A small relief valve protects a vacuum oven from gas pressure; it should open at about 8 mbar. Its bore, in a stainless block, needs a cap that guides the poppet, backs up the spring and limits the lift to 2 mm.

Datum: the block's top face, on the valve's axis.

- Block: 35 square, thread M20 x 1, 9 deep; valve seat 22 below the datum.
- Copper sealing ring, 20 x 24 x 1.5, on the top face.
- Poppet: stem of 4.9 diameter, its tip level with the datum when shut; a shoulder 9 below the datum is its stop.
- Spring: 8 outside diameter, standing on the poppet 18 below the datum; it needs a length of 11.
- Housing cover: 14 above the datum.

Nitrogen and solvent vapour pass below the cap and must not leak past it. 400 a year.

Both the spring and the stop ask for the same thing: an end face 7 mm below the block's top. That gives the spring its 11 mm and stops the poppet's shoulder after 2 mm, so one plain face does both jobs.

I turn the cap from hexagon bar in brass C360, nickel plated. Brass cuts freely and doesn't gall in a stainless thread. The hexagon is 30 across flats, wide enough to cover the copper ring and within the block's 35. Its top is 8 mm above the block, clear of the cover.

A blind hole of 5 mm guides the stem with 0.1 mm of play. It is 10 deep; the stem stands 7 in it when shut and 9 when open, so it never touches the end. Being blind, it adds no leak path.

A plain collar, 20 in diameter, between thread and hexagon centres the copper ring. A relief groove lets the thread run out.

The part in OpenSCAD (millimetres):

```openscad
// Relief cap.

$fn = 96;

RELIEF_THREAD = 20;
POPPET_STEM = 5;
CAP_IN = 7;
CAP_AF = 30;
CAP_T = 8;
CAP_GUIDE = 10;
CAP_SEAL = 1.5;
UNDERCUT = [1.6, 1.1];  // thread relief for a pitch of 1: off the diameter, width of the floor
eps = 0.01;

// A solid of revolution about z, from an outline of [diameter, z].
module turned(outline) {
    rotate_extrude()
        polygon([for (p = outline) [p[0] / 2, p[1]]]);
}

// A hexagon with its corners chamfered at 30 degrees.
module hexagon(flats, z0, z1) {
    corners = flats / cos(30);
    drop = min((corners - 0.95 * flats) / 2 * tan(30), (z1 - z0) / 4);
    intersection() {
        translate([0, 0, z0 - eps])
            cylinder(d = corners, h = z1 - z0 + 2 * eps, $fn = 6);
        turned([
            [0, z0],
            [0.95 * flats, z0],
            [corners + 0.1, z0 + drop],
            [corners + 0.1, z1 - drop],
            [0.95 * flats, z1],
            [0, z1]
        ]);
    }
}

// Drilled down from z = 0, with the drill's point.
module blind_hole(d, deep) {
    turned([[0, eps], [d, eps], [d, -deep], [0, -deep - d / 2 / tan(59)]]);
}

// Outline of an outside thread, from its relief at the shoulder to the chamfer at its tip.
function threaded_end(d, shoulder, tip) =
    let (less = UNDERCUT[0], floor_width = UNDERCUT[1], way = sign(tip - shoulder))
    [
        [d - less, shoulder],
        [d - less, shoulder + way * floor_width],
        [d, shoulder + way * (floor_width + less / 2)],
        [d, tip - way * less / 2],
        [d - less, tip]
    ];

difference() {
    union() {
        hexagon(CAP_AF, CAP_SEAL, CAP_T);
        // its collar centres the copper ring
        turned(concat(
            [[0, CAP_SEAL + eps], [RELIEF_THREAD, CAP_SEAL + eps], [RELIEF_THREAD, 0.5]],
            threaded_end(RELIEF_THREAD, 0.5, -CAP_IN),
            [[0, -CAP_IN]]
        ));
    }
    translate([0, 0, -CAP_IN])
        rotate([180, 0, 0])
            blind_hole(POPPET_STEM, CAP_GUIDE);
}
```
